Along both edges of a circuit board in a metal-cased transceiver, the case's cover must be joined electrically to bare copper on the board, to keep radio noise in. The cover's flat recess lies 0.6 mm above the copper; the board is supported from below only on the outermost 0.8 mm of its width, and the recess's side wall stands 0.15 mm outside the board's edge. Measured from the recess's front end, 21.2 mm of length is free up to the case's rear face. The cover is screwed down once from above and bows if pushed hard; it works at 0 to 70 °C. Two go into each transceiver, 100,000 a year.

A steady light pressure along a narrow edge calls for a soft conductive strip: silicone filled with nickel-graphite, 40 Shore A, extruded and cut to length. An electrically conductive adhesive back holds it in the cover until the case is closed; an ordinary adhesive would insulate the strip from the cover.

The section is a plain 0.8 mm square. Its width matches the supported edge, so it presses the board against metal and doesn't bend the unsupported part. Its height is squeezed from 0.8 to 0.6 mm, or 25%, which leaves contact even where the cover bows a little. At 21 mm long it fills nearly all of the recess. A square section needs no orientation apart from the adhesive side.

The model, in FreeCAD:

```python
"""Shield gasket. Closes the shield from cover to shell through the board's edge."""

import FreeCAD as App
import Part
from FreeCAD import Vector

STRIP = 0.8
STRIP_L = 21

result = Part.makeBox(STRIP_L, STRIP, STRIP, Vector(0, -STRIP / 2, -STRIP / 2))
Part.show(result)
```
